Each outer wing of a drone plugs into the centre wing, and a joining piece must carry the whole bending moment there: 230 N of lift acting 550 mm out, or 126 N m. On the centre side it slides in and out of a carbon spar with a 25.2 mm bore, at every set-up in the field; on the outer side it stays in ribs with 25.2 mm holes, at 0, 70 and 240 mm from the joint, and takes the 21.9 mm outer spar inside it, on an axis that rises 1° from the centre spar's. Play at the wing's tip, 1,250 mm out, should stay near 1 mm, and 240 are needed a year.

The piece has to fit a 25.2 mm bore outside and a 21.9 mm spar inside, which makes it a tube of 25 x 1.5 mm. Its section modulus is 614 mm³, so 126 N m gives 205 MPa. That is too close to the 276 MPa yield of 6061; 7075-T6 yields near 500.

The 1° rise is bent into the middle over a 1,000 mm radius. This stretches the outer fibre by only 1.25%.

Each leg is 250 mm long. In the centre spar, 0.2 mm of clearance over that length lets the tip move 1.1 mm up and as much down. That is 2.2 mm of play, twice what is asked; half the length would double both that play and the forces at the ends. So the sliding leg as drawn still needs two bands of polyimide tape 0.05 mm thick, one round its free end and one starting 10 mm from the middle of the bend. They halve the clearance and leave about 1.1 mm of play, and are renewed when worn. On the outer side the leg just passes the third rib.

Anodising keeps the aluminium from corroding against carbon and hardens the sliding surface.

CAD program (CadQuery, mm):

```python
"""Wing joiner. Bonded in the outer wing, slides in the centre spar; its bend sets the dihedral"""

import math

import cadquery as cq

JOINER_D, JOINER_LEG, JOINER_BEND, JOINER_RADIUS = 25, 250, 1, 1000

bend = math.radians(JOINER_BEND)
tangent = JOINER_RADIUS * math.tan(bend / 2)  # from the corner to each end of the arc

path = (
    cq.Workplane("YZ")
    .moveTo(-JOINER_LEG, 0)
    .lineTo(-tangent, 0)
    .tangentArcPoint((tangent * math.cos(bend), tangent * math.sin(bend)), relative=False)
    .lineTo(JOINER_LEG * math.cos(bend), JOINER_LEG * math.sin(bend))
)

result = (
    cq.Workplane("XZ", origin=(0, -JOINER_LEG, 0))
    .circle(JOINER_D / 2)
    .circle(JOINER_D / 2 - 1.5)
    .sweep(path)
)
```
